On the nose of a moving arm a belt drives a vertical screw, and fingers must be kept out from the front, top and rear. Design that cover; two separate cheeks close its sides.

Datum: the arm beam's lower front edge, y to the rear, z up. Inside stand the motor, from y 55 to 115, and the belt drive, from y 8 to 107 and up to z 212. A slide moves vertically with its front face at y -38 and its top at z 190 at most; it must be free to pass out below. A cross bar on the slide rises to z 43, directly in front of it.

The cheeks' inner faces are 127 apart, and they'll be welded to you. The arm's lid begins at y 130.5, z 155. The whole arm retreats under a wall edge at z 240.

The arm travels at 500 mm/s, so keep it light. We need 100 a year.

The cover is one strip, 127 mm wide, folded over the drive and welded between the cheeks. In 1.5 mm DC01 it is light, and its bends and the cheeks make it stiff. It is laser cut, bent and powder coated after welding.

The rear wall rises at y 130 from the lid's level, z 155, with 0.5 mm to the lid. The top is at z 216: its inside is 2.5 mm above the belt drive, and its outside passes 24 mm under the wall edge.

The front wall stands at y -43, which leaves 3.5 mm between its inner face and the slide. It ends at z 63, so the cross bar stays 20 mm below it at the top of the stroke, and the bottom is open for the slide.

A 14 mm bevel joins top and front and takes off the leading corner. The slide's top still clears the inside of it by about 10 mm. The strip has no holes; fixings can go through the cheeks.

The part in build123d (millimetres):

```python
"""Z hood."""

import math
from build123d import *

COVER = 1.5
ARM_W = 124
ARM_COVER_TOP = 155
ARM_COVER_X = ARM_W / 2 + COVER
HOOD_FRONT, HOOD_BACK, HOOD_CHIN, HOOD_TOP, HOOD_BEVEL = -43, 130, 63, 216, 14


def side(x=0):
    return Plane.YZ.offset(x)


def outline(*points):
    """A closed sketch through corners (u, v), or (u, v, radius) where they are rounded."""
    spots, path = [Vector(p[:2]) for p in points], []
    for k, (spot, point) in enumerate(zip(spots, points)):
        if len(point) == 2:
            path.append((spot,))
            continue
        a, b = (spots[k - 1] - spot).normalized(), (spots[(k + 1) % len(spots)] - spot).normalized()
        half, r = math.acos(a.dot(b)) / 2, point[2]
        path.append((spot + a * (r / math.tan(half)), spot + (a + b).normalized() * (r / math.sin(half) - r), spot + b * (r / math.tan(half))))
    with BuildSketch() as sketch:
        with BuildLine():
            for before, corner in zip(path[-1:] + path, path):
                if (corner[0] - before[-1]).length > 1e-6:
                    Line(before[-1], corner[0])
                if len(corner) == 3:
                    ThreePointArc(*corner)
        make_face()
    return sketch.sketch


def folded(t, *points):
    """The section of a bent sheet that lies to the left of a line of corners (u, v), or (u, v, inside radius)."""
    spots = [Vector(p[:2]) for p in points]
    lefts = [(b - a).normalized().rotate(Axis.Z, 90) for a, b in zip(spots, spots[1:])]
    near, far = [], []
    for point, spot, a, b in zip(points, spots, lefts[:1] + lefts, lefts + lefts[-1:]):
        other, turn, r = spot + (a + b) * (t / (1 + a.dot(b))), a.cross(b).Z, point[2] if len(point) == 3 else t
        near.append((spot.X, spot.Y, r + t * (turn > 0)) if a is not b else (spot.X, spot.Y))
        far.append((other.X, other.Y, r + t * (turn < 0)) if a is not b else (other.X, other.Y))
    return outline(*near, *reversed(far))


HOOD_LINE = [(HOOD_BACK, HOOD_TOP), (HOOD_FRONT + HOOD_BEVEL, HOOD_TOP), (HOOD_FRONT, HOOD_TOP - HOOD_BEVEL)]

with BuildPart() as part:
    extrude(side() * folded(COVER, (HOOD_BACK, ARM_COVER_TOP), *HOOD_LINE, (HOOD_FRONT, HOOD_CHIN)), ARM_COVER_X, both=True)

result = part.part
```
